We need the rear foot of a soft-serve freezing cylinder, 200 a year. Its datum is the cylinder's axis and rear end face. The cylinder's steel end cap has a 50 mm boss that stands 11 mm out behind that face; a centring sleeve of the drive, 58 mm across, starts where the boss ends. So the foot has those 11 mm to fit in.

It stands on a steel bed 132 mm wide, 84 mm below the axis. A pressure sensor is screwed into the cap 36 mm straight above the axis; its hexagon is 10 mm across flats, and it must come out to the rear. The foot holds up the cylinder's back end and may have to take the beater's full 42 N m. Leaks and wash water can reach it.

The tight dimension is the 11 mm behind the cylinder. A plate 8 mm thick leaves 3 mm to the drive's sleeve.

304 is laser-cut flat and welded to the cap's boss and the bed. The foot is 120 mm wide; if it took all 42 N m, the couple at its edges would be 42,000 / 120 = 350 N, which is little for 8 mm plate.

The bore is 50.2 mm, for the boss. A notch 14 mm wide runs from it up to 43 mm above the axis. The sensor's hexagon measures 11.5 mm over its corners, so it passes through to the rear. Above the notch 17 mm of plate remains and closes the ring. The top ends at 60 mm, with 30 mm corner radii.

The model, in OpenSCAD:

```openscad
// Rear plate. x runs across and z up from the cylinder's axis; y runs to the rear from the cylinder's front end, so its rear end face lies at y = 250.

$fn = 96;

BARREL_L = 250;
END_PLATE_T = 8;
FREEZER_FOOT = -84;
BARREL_SENSOR = 36;  // up from the cylinder's axis

WIDTH = 120;
TOP = 60;
CORNER_R = 30;
BORE_D = 50.2;
NOTCH_R = 7;

// Drawn in x, z
module outline() {
    hull() {
        translate([-WIDTH / 2, FREEZER_FOOT])
            square([WIDTH, TOP - CORNER_R - FREEZER_FOOT]);
        for (side = [-1, 1])
            translate([side * (WIDTH / 2 - CORNER_R), TOP - CORNER_R])
                circle(r = CORNER_R);
    }
}

// notch for the sensor
module notch() {
    hull()
        for (z = [NOTCH_R, BARREL_SENSOR])
            translate([0, z])
                circle(r = NOTCH_R);
}

translate([0, BARREL_L + END_PLATE_T, 0])
    rotate([90, 0, 0])
        linear_extrude(height = END_PLATE_T)
            difference() {
                outline();
                circle(d = BORE_D);
                notch();
            }
```
